A depth camera rides above a robot's wrist, looking the way the hand points. This part joins the two. Datum: wrist pitch axis; x forward, y across, z up.

- The wrist's front plate has its rear face at x = 46 and a tongue up to z = 21. M2.5 screws come through it from the front at y = ±8, z = 17.3. The wrist's sides end at z = 13.
- The camera's back is at x = 46 too, centred at z = 47.3, with M3 threads at y = ±20. It is 75.5 mm wide and 20.7 mm high and weighs 55 g.
- A plug, 6 mm wide, enters the camera's back at y = −30.
- The wrist turns at up to 300° a second, and the picture should not shake.
- Indoor use, 400 a year.

Stiffness matters here, not strength: 0.54 N at 30 mm above the lower screws is only 16 N·mm. Wrist plate and camera share the plane x = 46, so a flat upright behind both needs no offset.

I laser-cut it from 1.5 mm aluminium and anodise it black. To stiffen it, the lower part has its edges bent back as two gussets, up to z = 30 and 16 mm deep. They taper toward the bottom and start at z = 13.6, just above the wrist's sides.

Above them a 24.5 mm neck widens to a head, 50 mm wide and 10 mm high, with two 3.4 mm holes for the camera's screws. The head ends at y = ±25 and the plug begins at −27, so it can be pulled with the camera in place.

The wrist's screws come from the front, so the two lower holes are seats for M2.5 clinch nuts. They are 3.8 mm wide and end at y = ±9.9. Nearer to a bend than the usual two thicknesses, 3 mm, they could be pulled oval and hold the nuts badly. So the gussets are 32 mm apart over their outsides: the bends begin at y = ±13, 3.1 mm from the seats, where a width of 27.6 mm would leave only 0.9 mm. The laser can then cut the seats to size in the flat, and nothing is drilled after bending.

CAD program (CadQuery, mm):

```python
"""Camera bracket. Stands behind the wrist's front, between two gussets, and carries the camera by its back."""

import cadquery as cq

SHEET = 1.5
M3_FREE = 3.4
M25_SEAT = 3.8
WRIST_FRONT = 47.5
WRIST_TOP = 13
WRIST_SCREW = (8, 17.3)
CAMERA_Z = 47.3
CAMERA_SCREW = 20

face, half, foot, top = WRIST_FRONT - SHEET, 16, WRIST_TOP + 0.6, 30  # half keeps the bends two thicknesses from the nut seats
neck = half - 2.5 * SHEET

# the space between the two bent sides
inside = (
    cq.Workplane("XY", origin=(30, 0, foot))
    .box(face - SHEET - 30, 2 * (half - SHEET), top - foot, centered=(False, True, False))
    .edges("|Z and >X")
    .fillet(SHEET)
)

# its head behind the camera
head = (
    cq.Workplane("YZ", origin=(face, 0, 0))
    .polyline([
        (neck, top - 1),
        (neck, CAMERA_Z - 8),
        (CAMERA_SCREW + 5, CAMERA_Z - 5),
        (CAMERA_SCREW + 5, CAMERA_Z + 5),
        (-CAMERA_SCREW - 5, CAMERA_Z + 5),
        (-CAMERA_SCREW - 5, CAMERA_Z - 5),
        (-neck, CAMERA_Z - 8),
        (-neck, top - 1),
    ])
    .close()
    .extrude(-SHEET)
    .edges("|X")
    .edges(">>Z[1]")
    .fillet(2)
    .edges("|X and (>Y or <Y)")
    .fillet(3)
)

bracket = (
    cq.Workplane("XZ")
    .polyline([(face, foot), (face - 5, foot), (30, top - 4), (30, top), (face, top)])
    .close()
    .extrude(half, both=True)
    .edges("|Y and <X")
    .fillet(1.5)
    .edges("|Z and >X")
    .fillet(2 * SHEET)
    .cut(inside)
    .union(head)
)

bracket = (
    bracket.copyWorkplane(cq.Workplane("YZ", origin=(face, 0, 0)))
    .pushPoints([(CAMERA_SCREW, CAMERA_Z), (-CAMERA_SCREW, CAMERA_Z)])
    .hole(M3_FREE, SHEET)
    .copyWorkplane(cq.Workplane("YZ", origin=(face, 0, 0)))
    .pushPoints([WRIST_SCREW, (-WRIST_SCREW[0], WRIST_SCREW[1])])
    .hole(M25_SEAT, SHEET)
)

result = bracket
```
